Job: clamp a piston stack to a rack, then run out of the cylinder and guide the gripper's opposite finger. Datum: the rod's shoulder on the stack.
- Inward: a stack 13 mm thick with 7 mm bores, then the rack with a 7 mm pilot bore 7.5 mm deep and an M6 thread 11 mm deep. Clamp load 5 kN; bending at the shoulder 6.2 N m.
- Outward: a 10 mm bush and a rod seal in the cylinder cover.
- Further out, the opposite finger's 10 mm bush, 8 mm long. Its near end is 25.5 mm from the datum when closed and 75.5 mm when open. The rod must never leave it.
- The rod may end no more than 105 mm from the datum.
- Seal and bush are pushed on over the free end, which also needs a grip for a spanner.
- 400 a year, greased for life.

Length follows from the open position. The finger's bush then ends 83.5 mm from the shoulder, and the rod runs to 90 mm, so the bush stays filled.

The last 6.5 mm also has to hold the spanner flats. They are 9 mm across and full depth for 6 mm, then rise to the round on a 1.5 mm radius. That run-out enters the bush by 0.6 mm at full opening, which I accept in return for a shorter rod. A 30° lead 1.5 mm long takes the tip well below the seal's lip.

Inward, a 6.97 mm pilot 20 mm long centres the stack and enters the rack by 7 mm. Behind it come a rounded relief and 7 mm of M6 thread. The relief is 4.6 mm across and carries 5 kN at 300 MPa.

The rod is 420 stainless, turned, flats milled, hardened to 34 HRC, ground and polished for bush and seal.

CAD program (build123d, mm):

```python
"""Guide rod. The shoulder on the magnet holder is z = 0; the free end points up."""

import math
from build123d import *

BODY_L = 140
EDGE = 0.3  # edge break
ROOT = 0.3  # radius in a ground corner
PLAY = 0.03  # running and locating fits, taken off the shaft
LEAD_ANGLE = 30
M6 = (6, 1, 5)
CLIP = dict(bore=24, groove=25.2, slot=1.3, land=1.8, t=1.2, lug=4.4, back=2.6, gap=5.2)
COVER_L = 15
PLATE_T = 1
BUMPER_T = 2
BUMPER_SEAT = 1
END_CLIP_AT = BODY_L / 2 - CLIP["land"] - CLIP["t"]
COVER_AT = END_CLIP_AT - PLATE_T - COVER_L
STOP_AT = COVER_AT + BUMPER_SEAT - BUMPER_T  # the bumper's face
ROD_D = 10  # the stock size of bush and seal
TIP_AT = 140
TIP_LEAD = 1.5
FLAT_AF, FLAT_L, FLAT_RUN_OUT = 9, 6, 1.5  # the flats rise to the round on this radius
SPIGOT_D, SPIGOT_IN_RACK, SPIGOT_THREAD = 7, 7, 7
RELIEF_W, RELIEF_DEPTH, THREAD_LEAD = 2, 0.7, 0.7  # the relief's depth is in pitches
PISTON_L = 5.5
HOLDER_L = 7.5
SPIGOT_PILOT_L = HOLDER_L + PISTON_L + SPIGOT_IN_RACK
SPIGOT_L = SPIGOT_PILOT_L + RELIEF_W + SPIGOT_THREAD
GUIDE_ROD_L = TIP_AT - STOP_AT


def tan(degrees):
    return math.tan(math.radians(degrees))


def relief_d(thread):
    return thread[0] - 2 * RELIEF_DEPTH * thread[1]


def threaded_end(thread, start, length):
    """Half outline of a thread that runs from start out to a rod's end."""
    r = thread[0] / 2
    return [(r, start), (r, length - THREAD_LEAD), (r - THREAD_LEAD, length), (0, length)]


r, pilot = (ROD_D - PLAY) / 2, (SPIGOT_D - PLAY) / 2
with BuildPart() as rod:
    with BuildSketch(Plane.XZ) as half:
        spigot = [(pilot, 0), (pilot, SPIGOT_PILOT_L - EDGE), *threaded_end(M6, SPIGOT_PILOT_L - EDGE + pilot - M6[0] / 2, SPIGOT_L)]
        Polygon(*[(x, -z) for x, z in reversed(spigot)], (r, 0), (r, GUIDE_ROD_L - TIP_LEAD), (r - TIP_LEAD * tan(LEAD_ANGLE), GUIDE_ROD_L), (0, GUIDE_ROD_L), align=None)
        fillet(half.vertices().sort_by_distance((0, 0, 0))[0], ROOT)
        with Locations((relief_d(M6) / 2, -SPIGOT_PILOT_L - RELIEF_W / 2)):
            SlotOverall(ROD_D, RELIEF_W, align=(Align.MIN, Align.CENTER), mode=Mode.SUBTRACT)  # round thread relief
    revolve(axis=Axis.Z)
    with BuildSketch(Plane.XZ):  # spanner flats
        with Locations((0, GUIDE_ROD_L)):
            with GridLocations(FLAT_AF + ROD_D, 0, 2, 1):
                RectangleRounded(ROD_D, 2 * (FLAT_L + FLAT_RUN_OUT), FLAT_RUN_OUT)
    extrude(amount=ROD_D, both=True, mode=Mode.SUBTRACT)

result = rod.part
```
